- Closes one side of a robot's wrist fork over a belt drive or over cables; the same cover must serve both sides.
- Datum: centre of the wrist, on the fork's rim. The rim's outline is a 75 mm radius round the datum and a 64 mm radius round x −160, joined by tangents.
- M4 threads in the rim: radius 69 round the datum at −90°, 0° and 90°; radius 58 round the second centre at 90°, 180° and 270°. Usable depth 10 mm.
- Underneath: the pulleys' end screws stand up to 26 mm above the rim at both centres. A foam seal holds the cover 1 mm off the rim.
- IP54, carton dust, knocks from goods. It comes off for belt and cable work.
- Volume: 1,200 a year.

At 1,200 a year, and with both sides sharing one outline, a mould for ABS pays its way. The shape is a shallow dish with a 3 mm wall and 3° of draft.

It is 30 mm high. With the 1 mm seal its ceiling lies 28 mm above the rim, about 2 mm clear of the pulleys' screws. The outer edge is rounded at 11 mm and the inner at 8, so the wall stays even and goods slide off.

The six screws sit in wells 8 mm deep. They lie only 6 mm inside the outline, so each well breaks out through the rounded edge and hides only a low head. A cap screw's head, 4 mm high, would stand about 0.6 mm out of the rounding and catch the goods. The screws must therefore have button heads (ISO 7380), which are 2.2 mm high and stay about 0.5 mm below it. Each head bears on a 4 mm floor, 22 mm above the cover's foot, so an M4 × 30 reaches 7 mm into the fork. A solid post that tall would sink and warp, so I core it from below and leave 3 to 4 mm round the hole on the inward side. On the outward side the cover's own face leaves only 2.3 mm at the foot and 1.6 mm at the core's top, 18 mm up. ABS still fills that, but it is the cover's weakest spot for a knock. The posts run down to the foot, press on the seal and keep the screws from bending the dish.

The model, in build123d:

```python
"""Wrist cover. z = 0 is its foot, which lies 1 mm above the fork's rim; z points away from the fork."""

import math
from functools import cache
from build123d import *

CLEAR = {3: 3.4, 4: 4.5, 5: 5.5, 6: 6.6, 8: 9, 10: 11, 12: 13.5, 14: 15.5, 16: 18}


def polar(radius, angle, centre=(0, 0)):
    return centre[0] + radius * math.cos(math.radians(angle)), centre[1] + radius * math.sin(math.radians(angle))


DRUM_RADIUS = 107
LOBE = [(0, 0, DRUM_RADIUS), (58, 98, 50)]
COVER_WALL = 3
SIDE_COVER_HIGH = 62
WELL, WELL_BOSS = 9, 13.5  # across the floor of a screw's well in a cover, and across its wall
SIDE_COVER = [(u, -v, r - 3) for u, v, r in LOBE]
DRUM_SCREWS, LOBE_SCREWS = [polar(98, a) for a in (135, 205, 280, 350)], [polar(43, a, LOBE[1][:2]) for a in (5, 120)]
SIDE_COVER_SCREWS = DRUM_SCREWS + LOBE_SCREWS
J5_MOTOR_AT = (-160, 0)
CHEEK = [(0, 0, 75), (*J5_MOTOR_AT, 64)]
WRIST_COVER_HIGH, WRIST_COVER_SEAT = 30, 22
WRIST_COVER_SCREWS = [*(polar(69, a) for a in (-90, 0, 90)), *(polar(58, a, J5_MOTOR_AT) for a in (90, 180, 270))]
AXES = {"x": (Vector(0, 1, 0), Vector(0, 0, 1), Vector(1, 0, 0)),
        "y": (Vector(1, 0, 0), Vector(0, 0, 1), Vector(0, 1, 0)),
        "z": (Vector(1, 0, 0), Vector(0, 1, 0), Vector(0, 0, 1))}
CUT = Mode.SUBTRACT


def spot(axis, point, w):
    u, v, n = AXES[axis]
    return u * point[0] + v * point[1] + n * w


def seat(axis, point, w, way=1, turn=0):
    """A place on a face that looks along the axis (way 1) or against it (way -1)."""
    return Plane(spot(axis, point, w), x_dir=spot(axis, polar(1, turn), 0), z_dir=AXES[axis][2] * way).location


def rod(axis, d, start, end, at=(0, 0), end_d=None):
    plane = Plane(seat(axis, at, start, math.copysign(1, end - start), -90))
    return Solid.make_cylinder(d / 2, abs(end - start), plane) if end_d is None else Solid.make_cone(d / 2, end_d / 2, abs(end - start), plane)


def arcs(circles, grow=0):
    """For each circle of an outline: where the band meets it, its middle, where it leaves, and the radius."""
    normals = []
    for (u, v, r), (p, q, s) in zip(circles, circles[1:] + circles[:1]):
        normals.append(math.degrees(math.atan2(q - v, p - u) - math.acos((r - s) / math.hypot(p - u, q - v))))
    out = []
    for k, (u, v, r) in enumerate(circles):
        sweep = (normals[k] - normals[k - 1]) % 360 - (360 if r < 0 else 0)
        out.append((*(polar(r + grow, normals[k - 1] + f * sweep, (u, v)) for f in (0, 0.5, 1)), r + grow))
    return out


def band(axis, circles, w, grow=0):
    bends, edges = arcs(circles, grow), []
    for (a, m, b, _), following in zip(bends, bends[1:] + bends[:1]):
        edges += [Edge.make_three_point_arc(*(spot(axis, p, w) for p in (a, m, b))), Edge.make_line(spot(axis, b, w), spot(axis, following[0], w))]
    return Wire(edges)


def slab(axis, circles, start, end, draft=0, edge=0, grow=0):
    """An outline drawn from start to end, narrowing by the draft, with the edge at its end rounded."""
    if draft:
        solid = Solid.make_loft([band(axis, circles, start, grow), band(axis, circles, end, grow - abs(end - start) * math.tan(math.radians(draft)))], True)
    else:
        solid = Solid.extrude(Face(band(axis, circles, start, grow)), AXES[axis][2] * (end - start))
    return solid.fillet(edge, [e for e in solid.edges() if abs(e.center().dot(AXES[axis][2]) - end) < 1e-4]) if edge else solid


def wells(points, floor, high):
    return [rod("z", WELL, floor, high + 1, p, WELL + (high - floor) / 15) for p in points]


def well_walls(points, high):
    return [rod("z", WELL_BOSS, -1, high, p, WELL_BOSS + high / 15) for p in points]


def niches(outline, points, wide, start, end):
    """Wells that open outward through the wall, over their whole height."""
    solids = []
    for p in points:
        u, v, _ = min(outline, key=lambda circle: abs(math.dist(p, circle[:2]) - circle[2]))
        mouth = polar(WELL, math.degrees(math.atan2(p[1] - v, p[0] - u)), p)
        solids.append(slab("z", [(*p, wide / 2), (*mouth, wide / 2 + 1)], start, end, -2))
    return solids


def screw_holes(points, floor):
    """A tall boss is cored from below, up to a floor of 4."""
    return [rod("z", CLEAR[4] + 0.4, 0, floor, p, CLEAR[4]) for p in points] + [rod("z", 7.4, 0, floor - 4, p, 7) for p in points if floor > 6]


@cache
def dished_cover(which):
    outline, high, edge, screws, floor = {"wrist": (CHEEK, WRIST_COVER_HIGH, 11, WRIST_COVER_SCREWS, WRIST_COVER_SEAT),
                                          "elbow": (SIDE_COVER, SIDE_COVER_HIGH, 12, [(u, -v) for u, v in SIDE_COVER_SCREWS], 4)}[which]
    if which == "elbow":
        hollows, bosses = niches(outline, screws, WELL, floor, high + 1), niches(outline, screws, WELL_BOSS, -1, high)
    else:
        hollows, bosses = wells(screws, floor, high), well_walls(screws, high)
    outside = slab("z", outline, 0, high, 3, edge).cut(*hollows)
    inside = slab("z", outline, 0, high - COVER_WALL, 3, edge - COVER_WALL, -COVER_WALL).cut(*bosses)
    return outside, [inside, *screw_holes(screws, floor)]


def shell_of(outside, inside):
    with BuildPart() as part:
        add(outside)
        add(inside, mode=CUT)
    return part.part


result = shell_of(*dished_cover('wrist'))
```
